- The thigh and knee of a posable toy beetle's front leg.
- Measured from the knee axis, which lies along y, with the thigh running toward −x:
  - the hip sleeve's mouth is at x = −8.8. Its bore is oval, 3.14 by 3.4, and 6.6 deep; the thigh must twist in it and stay put;
  - the forearm brings a 3.2 bar on the knee axis, free for 3.5 between two cheeks. The closed end of the gap between them passes round the knee at 4.7 from the axis.
- The knee should bend through about 120° and hold by friction.
- The foot, 30 beyond the knee, carries up to 0.15 N.
- It should look sturdier than a bare hinge.
- 100,000 a year, snapped together by hand.

One ABS moulding makes both joints: a shank for the hip's bore and a clip for the forearm's bar. It is parted in the plane of the jaws and needs no slide.

The shank is 3.2 across and 12.5 long. Six millimetres show as the thigh, and 6.5 enter the bore, ending 0.1 short of its floor. Only the first 2.5 inside grip; the rest tapers, so it goes in easily. The foot bends it at the mouth by 0.15 × 39 = 6 N mm, about 2 MPa.

The jaws are 7.4 high for a sturdy look and 3.3 wide. Their rear corners are rounded by 0.5 and pass the forearm with 0.25 to spare. Jaws this thick would barely spring, so a slot 4 by 1 behind the bar lets them spread. The seat is 3.12 and the throat 3.04. A blind hole, 1.5 across, marks the thigh; it is only 0.7 deep, to spare the shank.

The part in build123d (millimetres):

```python
"""Knee clip."""

from build123d import *

PLAY = 0.1  # between the shank's end and the bore's floor
RELIEF = 0.1  # a stud or shank tapers this much a side beyond its land
LEAD_IN = 0.3
BAR_D = 3.2
SEAT_D = 3.12  # a clip is 0.08 tight on its bar
THROAT = 3.04  # catches by 0.16: the fingers bear 31 MPa as the bar passes, three quarters of the yield stress
CLIP_W = 3.3
VENT_D = 1.5
SLEEVE_START = 4.3
SLEEVE_END = 11.8
BORE_FLOOR = 0.9
BORE_DEPTH = SLEEVE_END - SLEEVE_START - BORE_FLOOR
JAW = [(-2.8, 3.7), (-0.6, 3.7), (2.6, 2.1)]
JAW_CORNER = 0.5  # rounded to clear the fork
JAW_SLOT = (4, 1)  # behind the bar, so that the thick jaws can spread
THIGH = 8.8  # from the hip sleeve's mouth to the knee
THIGH_HOLE_AT = 5.6
THIGH_HOLE_DEPTH = 0.7  # blind, for the shank's strength
SHANK_LAND = 2.5  # the length that grips, from the sleeve's mouth


def peg(plane, diameter, length, land):
    """A stud or shank standing on the plane: its gripping land, a slight taper and its lead-in."""
    r = diameter / 2
    with BuildSketch(Plane(plane.origin, plane.x_dir, -plane.y_dir)) as section:
        Polygon((0, 0), (r, 0), (r, land), (r - RELIEF, length - LEAD_IN), (r - RELIEF - LEAD_IN, length), (0, length), align=None)
    revolve(section.sketch, Axis(plane.origin, plane.z_dir))


def clip_seat(reach):
    """The seat and throat of a clip whose fingers point along +x and end at reach."""
    with BuildSketch() as seat:
        Circle(SEAT_D / 2)
        lip, flare = THROAT / 2, THROAT / 2 + LEAD_IN
        Polygon((0, -lip), (reach - 2 * LEAD_IN, -lip), (reach, -flare), (reach + 1, -flare), (reach + 1, flare), (reach, flare), (reach - 2 * LEAD_IN, lip), (0, lip), align=None)
    return seat.sketch


back, tip = JAW[0][0], JAW[-1][0]
with BuildPart() as knee:
    with BuildSketch(Plane.XZ) as jaws:
        Polygon(*[(x, -z) for x, z in JAW], *JAW[::-1], align=None)
        fillet(jaws.vertices().group_by(Axis.X)[0], JAW_CORNER)
        add(clip_seat(tip), mode=Mode.SUBTRACT)
        with Locations(((JAW_SLOT[1] - SEAT_D) / 2, 0)):
            SlotOverall(*JAW_SLOT, rotation=90, mode=Mode.SUBTRACT)
    extrude(amount=CLIP_W / 2, both=True)
    peg(Plane((back, 0, 0), (0, 1, 0), (-1, 0, 0)), BAR_D, THIGH + back + BORE_DEPTH - PLAY, THIGH + back + SHANK_LAND)  # ends 0.1 short of the bore's floor
    with BuildSketch(Plane.XZ.offset(-BAR_D / 2)):
        with Locations((-THIGH_HOLE_AT, 0)):
            Circle(VENT_D / 2)
    extrude(amount=THIGH_HOLE_DEPTH, mode=Mode.SUBTRACT)

result = knee.part
```
